- Job: carries current from a controller's board, through the wall of its plastic cover, to a plug. The controller drives a car's radiator fan.
- Datum: the board's upper face, midway between two plated holes of 1.8 mm, 5 mm apart. The board is 1.6 mm thick.
- Cover: glass-filled PBT, which can enclose the part from 7.9 to 14.9 mm above the datum. The plug's side begins at 14.9 mm.
- Plug: receptacle for flat tabs 6.3 x 0.8 mm to DIN 46244, needing 9 mm of tab, with a detent 4 mm from the tip.
- Neighbouring terminals stand 9 mm away, face to face.
- Load: 10 A steady, 16 A briefly; 30 N when plugged or unplugged, none of it to rest on solder alone.
- Air up to 105 °C.
- Five per fan, 750,000 a year.

The receptacle sets 0.8 mm stock, and at 750,000 a year a flat blank with no bends is the cheapest shape. Brass C260 conducts well and stamps cleanly; tin keeps it solderable and suits the plug.

Two legs of 1.2 mm enter the board. They are the narrowest section: 10 A over 2 x 1.2 x 0.8 mm is 5.2 A/mm², for only 2.8 mm of length. Their 1.44 mm diagonal leaves play in the holes.

Between board and cover the blank widens to 8.6 mm. Its lower edge sits on the board and shares the push of plugging with the cover's plastic. The upper shoulders lie inside the cover's plastic and take the pull. A 2 mm hole lets plastic through as an anchor: 30 N on two shear faces is about 5 MPa.

The tip has cut corners and 0.2 mm bevels to find the receptacle. The bevels need a coining stroke besides blanking.

CAD program (CadQuery, mm):

```python
"""Terminal: y = 0 on the board's upper face, +y toward the plug; z = 0 on one face of the stock, so the board's holes are centred on z = 0.4."""

import cadquery as cq

BOARD, BOARD_Z = (72, 48, 1.6), 3.5
COVER_WALL = 2
ROOF_Z = 18
TAB_WIDE = 6.3
TAB_T = 0.8
TAB_L = 9
LEG_PITCH = 5
LEG_W = 1.2
TAB_BEVEL = (1, 0.2)
ANCHOR_Z = ROOF_Z - 2.5
ANCHOR_D = 2
SOCKET_Z = ROOF_Z + COVER_WALL

TERMINAL_Z = BOARD_Z + BOARD[2]
TERMINAL_L = SOCKET_Z + TAB_L - TERMINAL_Z
SHOULDER_Y = ROOF_Z - TERMINAL_Z - 0.3
TERMINAL_SIDE = [
    (LEG_PITCH / 2 - LEG_W / 2, 0),
    (LEG_PITCH / 2 - LEG_W / 2, -2.8),
    (LEG_PITCH / 2 + LEG_W / 2, -2.8),
    (LEG_PITCH / 2 + LEG_W / 2, 0),
    (4.3, 0),
    (4.3, SHOULDER_Y),
    (TAB_WIDE / 2, SHOULDER_Y),
    (TAB_WIDE / 2, TERMINAL_L - 1.2),
    (TAB_WIDE / 2 - 1, TERMINAL_L),
]
TERMINAL = TERMINAL_SIDE + [(-x, y) for x, y in reversed(TERMINAL_SIDE)]
TERMINAL_HOLES = ((TERMINAL_L - 4, 1.7), (ANCHOR_Z - TERMINAL_Z, ANCHOR_D))  # y and diameter: the plug's detent, the anchor


def make_terminal():
    # the shoulders' corners are rounded, the legs and the tab's tip stay sharp
    terminal = (
        cq.Workplane("XY")
        .polyline(TERMINAL).close()
        .extrude(TAB_T)
        .edges("|Z")
        .filter(lambda e: abs(e.Center().x) > TAB_WIDE / 2 - 0.01 and e.Center().y < SHOULDER_Y + 0.01)
        .fillet(0.4)
    )
    for y, diameter in TERMINAL_HOLES:
        terminal = terminal.cut(cq.Workplane("XY").center(0, y).circle(diameter / 2).extrude(TAB_T))

    # bevels that find the plug's receptacle
    run, depth = TAB_BEVEL
    bevels = (
        cq.Workplane("YZ")
        .polyline([(TERMINAL_L - run, 0), (TERMINAL_L, 0), (TERMINAL_L, depth)]).close()
        .polyline([(TERMINAL_L - run, TAB_T), (TERMINAL_L, TAB_T - depth), (TERMINAL_L, TAB_T)]).close()
        .extrude(TAB_WIDE, both=True)
    )
    return terminal.cut(bevels)


result = make_terminal()
```
